- Front platform of a rover: arm at the right, camera mast at the left, stone bin between them.
- Datum: middle line, y forward from the rocker pivots.
- Two rails below at x = ±137: M4 bolts at y = 222 and 308. The rails end at y = 322, and the body's cover at y = 205.
- Front tyres, 393 mm apart between their inner faces, can rise past the deck.
- Arm axis at (170, 260): a 35 mm sleeve passes through. M4 screws from above at ±13, ±21 and at ±19, ±46 from the axis. A servo 20 mm wide hangs through the deck behind it, reaching forward to y = 220.
- Mast foot: M4 from above at x = -188 and -157, y = 215 and 274.
- Bin at (10, 266): M4 at ±63, ±36. Soil must fall through.
- Load: 5 N m from the arm in any direction, three times that in jolts.
- One a year.

Sixteen screws come from above. To do without sixteen nuts underneath, the plate itself holds the threads. At 5 mm, 6061 gives an M4 screw seven turns. The outline is cut by laser, and the small holes are drilled and tapped in a jig.

The tyres limit the width: 388 mm leaves 2.5 mm a side. Lengthwise the deck runs from y = 208, just clear of the cover, to the rails' ends.

The arm's corner is the weak place. A 35.4 mm bore for the sleeve and a notch for the servo leave 59 mm of plate between them and the edges. There 15 N m in a jolt makes 15,000 / (59 x 25 / 6) = 61 MPa, against a yield of about 240.

Under the bin an opening of 108 x 74 lets soil drop to the ground and saves about 105 g. Its corners are rounded to 12 mm.

The model, in OpenSCAD:

```openscad
// Deck.

$fn = 96;

CLEAR_M4 = 4.5;
RAW_PLAY = 0.4;
RAIL_X = 137;
FRONT_Y = 322;
DECK_T = 5;
DECK_W = 388;
DECK_REAR = 208;
DECK_BOLTS = [222, 308];
BIN_AT = [10, 266];
BIN_SCREWS = [for (x = [-63, 63], y = [-36, 36]) [x, y]];
SERVO_L = 40.4;
SERVO_W = 20;
SERVO_NOSE = 10.1;
EARS = 54.5;
SERVO_MID = SERVO_NOSE - SERVO_L / 2;
YAW_AT = [170, 260];
HOUSING_BORE = 35;
YAW_SLEEVE_SCREWS = [for (x = [-13, 13], y = [-21, 21]) [x, y]];
HOUSING_SCREWS = [for (x = [-19, 19], y = [-46, 46]) [x, y]];
YAW_MODULE = 1;
YAW_PINION = 20;
YAW_WHEEL = 80;
YAW_CENTRES = YAW_MODULE * (YAW_WHEEL + YAW_PINION) / 2;
MAST_AT = [-170, 232];
FOOT_SCREWS = [[-18, -17], [13, -17], [-18, 42], [13, 42]];

function shifted(points, by) = [for (p = points) p + by];

// A rectangle about a middle, its corners rounded to r.
module rounded(size, middle, r) {
    translate(middle)
        offset(r = r)
            square([size[0] - 2 * r, size[1] - 2 * r], center = true);
}

module holes(d, points) {
    for (p = points)
        translate(p)
            circle(d = d);
}

DECK_THREADS = concat(
    shifted(concat(HOUSING_SCREWS, YAW_SLEEVE_SCREWS), YAW_AT),
    shifted(FOOT_SCREWS, MAST_AT),
    shifted(BIN_SCREWS, BIN_AT)
);

module deck() {
    linear_extrude(height = DECK_T)
        difference() {
            rounded([DECK_W, FRONT_Y - DECK_REAR], [0, (DECK_REAR + FRONT_Y) / 2], r = 8);
            rounded([108, 74], BIN_AT, r = 12);  // soil falls through
            rounded([SERVO_W + 2, EARS], YAW_AT + [0, SERVO_MID - YAW_CENTRES], r = 2);  // for the yaw servo and its lead
            holes(HOUSING_BORE + RAW_PLAY, [YAW_AT]);
            holes(CLEAR_M4, [for (s = [1, -1], y = DECK_BOLTS) [s * RAIL_X, y]]);
            holes(4, DECK_THREADS);
        }
}

deck();
```
